A prosthetic thigh socket has a 10 mm plastic floor. Four M6 screws go down through it into an aluminium bracket below. This part lies on the floor inside the socket and spreads the pull of the screws.

Requirements, measured from the centre of the screw pattern:
- Screws on a 36 mm square, each passing through a metal sleeve in the floor, 12 mm outside and 10 mm long.
- The wearer's silicone liner rests on top, so nothing may stand above the upper face.
- Inside, the floor reaches 46 mm ahead of the centre, 32 mm behind it and 36 mm to each side, with rounded corners.
- Worst load: 2.2 kN downward with a tipping moment of 63 N m.
- Sweat, for years.
- 400 a year.

The part has to be flat on top, hold four screws and stand sweat. A laser-cut plate of 304 stainless does that without tooling, and only the countersinks and the upper edges need a second operation.

Flush heads mean countersunk M6 screws, whose heads are about 3.7 mm deep. The plate is 5 mm thick, so they sink in fully and leave metal under the cone. The holes are 6.6 mm, opened to 13.5 mm at 90 degrees.

The plate is 52 mm square. Its 8 mm corner radii are centred on the screws, so each countersink keeps an even 1.25 mm rim round the corner. The tipping moment pulls one pair of screws with 63 / 0.036 = 1.75 kN, under 0.9 kN each, and the sleeves straight below take the clamping. There is a 24 mm hole in the middle.

The wearer's weight presses the silicone liner over the upper edges round the plate and round the middle hole, and sharp edges can cut it. They are rounded to 0.5 mm; the rim at the corners then keeps 0.75 mm of flat.

The part in CadQuery (millimetres):

```python
"""Socket anchor."""

import cadquery as cq

FOUR_HOLE = 36
ANCHOR_W, ANCHOR_T, ANCHOR_HOLE = 52, 5, 24
ANCHOR_EDGE = 0.5  # radius of the upper edges, which would cut the liner if they were sharp

anchor = (
    cq.Workplane("XY")
    .rect(ANCHOR_W, ANCHOR_W)
    .extrude(ANCHOR_T)
    .edges("|Z")
    .fillet(8)
    .faces(">Z")
    .workplane(origin=(0, 0, ANCHOR_T))
    .hole(ANCHOR_HOLE)
    .faces(">Z")
    .edges()
    .fillet(ANCHOR_EDGE)  # before the countersinks, which stay sharp round the screws' heads
    .faces(">Z")
    .workplane(origin=(0, 0, ANCHOR_T))
    .rarray(FOUR_HOLE, FOUR_HOLE, 2, 2)
    .cskHole(2 * 3.3, 2 * 6.75, 90)
)

result = anchor
```
